The front half of a washing robot's body needs a cover that keeps spray and knocks off the wiring, and comes off for service. Heights are from the floor, y is from the machine's centre with the nose negative, and x is from the centre line.

It rests on flanges of the two side panels, flat from x 119 to 133 on each side. Their outer faces run level at height 232.7 back from y -56.8, slope down to height 192.1 at y -295.7, then drop vertically.

M4 threads wait at x ±126: at y -41 on the level, at y -177 on the slope, and at height 162 on the nose.

A 25.4 mm pivot rod leaves through the nose at x 0, height 166. It turns a few degrees about its own axis and stays in place when the cover comes off. Ahead of the nose the rod is bare as far as y -322, where its ears stand. The frame's top is at height 132.1. Behind the rod's opening a bulkhead closes the frame at y -293.4, up to height 189. Stay ahead of y -20, where the mast stands. From height 274 up, the mast's valve box reaches forward to y -40, between x -46 and 20. Quantity: 200 a year.

One sheet can follow the flanges with two bends, a shallow one where the slope begins and a steep one at the nose. I use 2.28 mm 5052-H32, which takes an inside radius of one thickness without cracking. Laser and brake need no tooling of their own at 200 a year. Powder coat protects it.

The lid is 268 mm wide, so it covers the flat of both flanges and stops where the panels' bends begin. It ends at y -30, clear of the mast, and 0.5 mm above the frame, so it bears on the flanges and not on its lower edge.

The pivot rod decides the nose. A round hole would trap the lid, so the opening is a 28 mm slot that is open at the bottom: 1.3 mm of room each side of the rod, and the lid lifts off over it. It must rise 46 mm to clear the rod, but after 39 mm its rear edge would meet the valve box, which overhangs it by 10 mm. So the lid is first drawn 15 mm forward along the rod, then lifted. Under the rod the slot leaves 28 by 21 mm open; the bulkhead, 2.3 mm behind the lid, keeps direct spray off the wiring there.

Six 4.5 mm holes take the M4 screws.

The part in OpenSCAD (millimetres):

```openscad
// Front lid.

$fn = 96;

SHEET = 2.28;
PLATE = 9.53;
CLEAR_4 = 4.5;  // clearance hole
BEAM_TOP = 103.5;
PIVOT_Z = 166;
LID_Z = 235;
LID_HALF = 134;
NOSE_Y = -298;
NOSE_Z = 194;
BREAK_Y = -57;
GAP_FRONT = -30;
SLOPE = atan2(LID_Z - NOSE_Z, BREAK_Y - NOSE_Y);
LID_SCREW_X = 126;
SLOPE_SCREW_Y = -177;
TOP_SCREW_Y = -41;
NOSE_SCREW_Z = 162;
ROD_SLOT = 28;
DECK_TOP = BEAM_TOP + 2 * PLATE;
RAIL_TOP = DECK_TOP + PLATE;
TAIL_Z = RAIL_TOP + 0.5;  // lids and panels end just above the frame

eps = 0.01;
RUN_OUT = 5 * SHEET;  // the outline runs on past the sheet's ends, where it is trimmed

// y, z and tilt of each pair of screws
LID_SCREWS = [
    [NOSE_Y, NOSE_SCREW_Z, 90],
    [SLOPE_SCREW_Y, NOSE_Z + (SLOPE_SCREW_Y - NOSE_Y) * tan(SLOPE), SLOPE],
    [TOP_SCREW_Y, LID_Z, 0]
];

// The space under the lid, with sharp corners.
module lid_outline() {
    polygon([
        [GAP_FRONT + RUN_OUT, LID_Z],
        [BREAK_Y, LID_Z],
        [NOSE_Y, NOSE_Z],
        [NOSE_Y, TAIL_Z - RUN_OUT],
        [GAP_FRONT + RUN_OUT, TAIL_Z - RUN_OUT]
    ]);
}

// The section of the bent sheet; inside radii are one thickness.
module bent_strip(t) {
    intersection() {
        difference() {
            offset(r = 2 * t) offset(delta = -2 * t) lid_outline();
            offset(r = t) offset(delta = -2 * t) lid_outline();
        }
        translate([NOSE_Y - RUN_OUT, TAIL_Z])
            square([GAP_FRONT - NOSE_Y + RUN_OUT, LID_Z - TAIL_Z + RUN_OUT]);
    }
}

module screw_holes() {
    for (s = LID_SCREWS, side = [1, -1])
        translate([side * LID_SCREW_X, s[0], s[1]])
            rotate([s[2], 0, 0])
                translate([0, 0, -2 * SHEET])
                    cylinder(d = CLEAR_4, h = 2 * SHEET + eps);
}

module rod_slot() {
    translate([0, NOSE_Y, 0])
        rotate([90, 0, 0])
            linear_extrude(4 * SHEET, center = true)
                hull()
                    for (z = [RAIL_TOP, PIVOT_Z])
                        translate([0, z]) circle(d = ROD_SLOT);
}

difference() {
    rotate([90, 0, 90])
        linear_extrude(2 * LID_HALF, center = true)
            bent_strip(SHEET);
    screw_holes();
    rod_slot();  // the lid drops over the pivot rod
}
```
